Design the female contact of our stacking connector. It carries 50 A from one battery tier to the next, or serves as the earth way. Zero is the lower face of the plastic body that is moulded round it. The contact's mouth must lie at 28.5 mm, which is 3.5 mm behind a 7 mm finger-safe hole. A silvered pin of 6 mm comes in from above, 13.3 mm deep for power and 16.3 mm for earth. Current passes through a bought louvre band, 7 mm outside and 9.8 mm long, which has to stay put when the pin is drawn out. Below the body, a cable ring or copper bar is screwed on with an M5 x 10 screw, at 12 mm under zero. Contacts stand 24 mm apart. They never switch load. The range is -10 to +50 °C, in air that may be damp. Three for each of six sockets make 360,000 a year.

Bore, inner recess and thread all lie on one axis, so this is a turned part. I choose CuCr1Zr: it conducts a little less than pure copper but is harder, which helps the thread and the thin wall round the band. Silver plating keeps the contact faces good.

The bore is 6.2 mm, so it guides the 6 mm pin, and 18 mm deep, which leaves 1.7 mm beyond the earth pin. The band sits in a 7 mm recess behind a 1.5 mm lip that holds it when the pin leaves. It ends 11.5 mm inside the mouth, so the power pin passes right through it.

Outside the recess the contact is 9.2 mm across. That is the smallest section: 28 mm², or 1.8 A/mm² at 50 A.

A groove 3 mm wide and 0.8 mm deep fills with plastic and locks the contact in the body against push and pull. Being round, it does not stop the contact from turning when the M5 screw is tightened. For that, a knurl must be added to the 10 mm seat, which the model still shows smooth. The 13 mm tail gives the cable ring a broad seat and has 10 mm of M5 thread.

The model, in CadQuery:

```python
"""Socket contact."""

import cadquery as cq

COARSE = {4: 0.7, 5: 0.8, 6: 1, 8: 1.25, 12: 1.75}  # pitches
DRILL_POINT = 0.3  # of the diameter
NOSE_H = 28
SOCKET_FLANGE = 4
SEAT_D, SEAT_L, COLLAR_D, WAIST_D, WAIST = 10, 11, 13, 8.4, (2, 5)
CONTACT_SETBACK = 3.5
SOCKET_TAIL = 12
TAIL_THREAD = 10
TAIL_DRILL = 12
SOCKET_D, SOCKET_BORE, SOCKET_DEPTH, SOCKET_LIP = 9.2, 6.2, 18, 1.5
SOCKET_TIP = SOCKET_FLANGE + NOSE_H - CONTACT_SETBACK  # from the contact's shoulder
BAND_D = 7
BAND_L = 10


def turned(*profile):
    """A body of revolution about z, from (radius, z) corners."""
    return cq.Workplane("XZ").polyline(profile).close().revolve(360, (0, 0), (0, 1))


def peg(d, z0, z1):
    """A round boss or core from z0 to z1."""
    return cq.Workplane("XY", origin=(0, 0, z0)).circle(d / 2).extrude(z1 - z0)


def drilled(d, z0, z1):
    """A hole from z0 to z1, with the drill's point beyond."""
    return turned((0, z0), (d / 2, z0), (d / 2, z1), (0, z1 + (DRILL_POINT if z1 > z0 else -DRILL_POINT) * d))


def contact_root(tail):
    """The collar and the seat of a contact, as corners for turned(); z = 0 is the collar's shoulder.
    The seat is drawn smooth, but must be knurled against the torque of the contact's screw."""
    seat = SEAT_D / 2
    return [(0, -tail), (COLLAR_D / 2 - 0.4, -tail), (COLLAR_D / 2, 0.4 - tail), (COLLAR_D / 2, 0), (seat + 0.5, 0), (seat, 0.5), (seat, SEAT_L)]


def waisted(outline):
    """A contact's outline with the groove that the body's plastic fills, which locks it against mating and pulling."""
    seat, waist, (low, high) = SEAT_D / 2, WAIST_D / 2, WAIST
    k = outline.index((seat, SEAT_L))
    return [*outline[:k], (seat, low), (waist, low), (waist, high), (seat, high), *outline[k:]]


def socket_outline():
    r = SOCKET_D / 2
    return [*contact_root(SOCKET_TAIL), (r, SEAT_L + 1), (r, SOCKET_TIP - 0.3), (r - 0.3, SOCKET_TIP), (0, SOCKET_TIP)]


def tapped_contact(outline):
    """A contact with the thread M5 for a cable's lug in its tail."""
    tail = outline[0][1]
    return (
        turned(*waisted(outline))
        .cut(peg(5, tail, tail + TAIL_THREAD))
        .cut(drilled(5 - COARSE[5], tail, tail + TAIL_DRILL))
    )


def make_socket_contact():
    """The bore guides the pin; its recess holds the contact band."""
    r, lip = SOCKET_BORE / 2, SOCKET_TIP - SOCKET_LIP
    return (
        tapped_contact(socket_outline())
        .cut(drilled(SOCKET_BORE, SOCKET_TIP, SOCKET_TIP - SOCKET_DEPTH))
        .cut(peg(BAND_D, lip, lip - BAND_L))
        .cut(turned((0, SOCKET_TIP), (r + 0.5, SOCKET_TIP), (0, SOCKET_TIP - r - 0.5)))
    )


result = make_socket_contact()
```
